The front wheel of each track turns on a shaft that itself stands still. We need 600 of these shafts a year.

Measured each way from the wheel's middle:
- wheel bushes: 40 bore, about 0.05 tighter once pressed in, from 19.5 to 57, then a flange to 59.5; oil fills the space between them
- support blocks: 36 bore, thrust faces at 59.8, outer faces at 123.5
- an O-ring, 31 × 3, seals each block's bore at 70
- an 8 mm pin runs vertically through each block at 99, set 11 forward of the axis, and has to lock the shaft

The wheel is filled with oil through the shaft after assembly, and an M10 taper plug then closes it. A stone in the track puts 92 kN on the wheel, square to the shaft. The wheel should last for years in mud without attention.

Bending decides the steel. Each end takes 46 kN, with some 48 between the middle of the bush and the middle of its support: 2.2 kN m. On the 39.84 journal that is about 356 MPa, at the yield of plain structural steel. So it is 42CrMo4, turned, hardened and ground where the bushes run.

The journal is 0.16 under 40, which leaves 0.11 of oil play once the bushes are pressed. At 59.8 it steps down to 35.96 for the blocks. The shaft is 226 long and ends inside the blocks. A groove 4 wide and 31.2 in diameter holds each O-ring.

Oil enters by a 9 bore from one end, tapped M10 at the mouth, and leaves by a 5 cross hole at 12 from the middle, between the bushes. The pin holes, 11 off the axis, pass beside that bore with over 2 of steel between, so the pins lock the shaft without opening the oil space.

The model, in CadQuery:

```python
"""Idler shaft. z runs along it from the wheel's middle, x forward, y up."""

import math
import cadquery as cq

HUB_U = 66
BUSH_FLANGE_T = 2.5
SEAL_DEPTH = 9
SEAL_U = HUB_U - SEAL_DEPTH
SHAFT_D, SHAFT_END_D, SHAFT_U, SHAFT_PLAY, SHAFT_END_PLAY, END_FLOAT = 40, 36, 113, 0.16, 0.04, 0.3  # pressing the bushes takes 0.05 of the play
SHOULDER_U = SEAL_U + BUSH_FLANGE_T + END_FLOAT
ORING_U = 70
ORING_GROOVE = (31.2, 4)
PIN_D = 8
PIN_U = 99
PIN_OFFSET = 11
OIL_D = 9
OIL_END_U = 8
OIL_CROSS_D = 5
OIL_CROSS_U = 12
PLUG_D = 10
PLUG_TAP = 12


def both_ways(half):
    """A profile from its half above z = 0."""
    return [(r, -z) for r, z in reversed(half)] + list(half)


def shaft_half():
    r, groove, width = (SHAFT_END_D - SHAFT_END_PLAY) / 2, ORING_GROOVE[0] / 2, ORING_GROOVE[1] / 2
    journal = (SHAFT_D - SHAFT_PLAY) / 2
    return [
        (journal, SHOULDER_U - 0.3), (journal - 0.3, SHOULDER_U), (r, SHOULDER_U),
        (r, ORING_U - width), (groove, ORING_U - width), (groove, ORING_U + width), (r, ORING_U + width), (r, SHAFT_U - 2), (r - 1, SHAFT_U),
    ]


def drill_point(d, angle=118):
    return d / 2 / math.tan(math.radians(angle / 2))


far_pin = PIN_OFFSET

oil = [(PLUG_D / 2, SHAFT_U), (PLUG_D / 2, SHAFT_U - PLUG_TAP), (OIL_D / 2, SHAFT_U - PLUG_TAP), (OIL_D / 2, OIL_END_U), (0, OIL_END_U - drill_point(OIL_D, 140)), (0, -SHAFT_U)]
shaft = (
    cq.Workplane("XZ")
    .polyline(both_ways(shaft_half()) + oil)
    .close()
    .revolve(360, (0, 0, 0), (0, 1, 0))
)
pins = (
    cq.Workplane("XZ")
    .pushPoints([(PIN_OFFSET, PIN_U), (far_pin, -PIN_U)])
    .circle(PIN_D / 2)
    .extrude(SHAFT_D, both=True)
)
oil_cross = (
    cq.Workplane("XZ")
    .center(0, OIL_CROSS_U)
    .circle(OIL_CROSS_D / 2)
    .extrude(SHAFT_D, both=True)
)

result = shaft.cut(pins).cut(oil_cross)
```
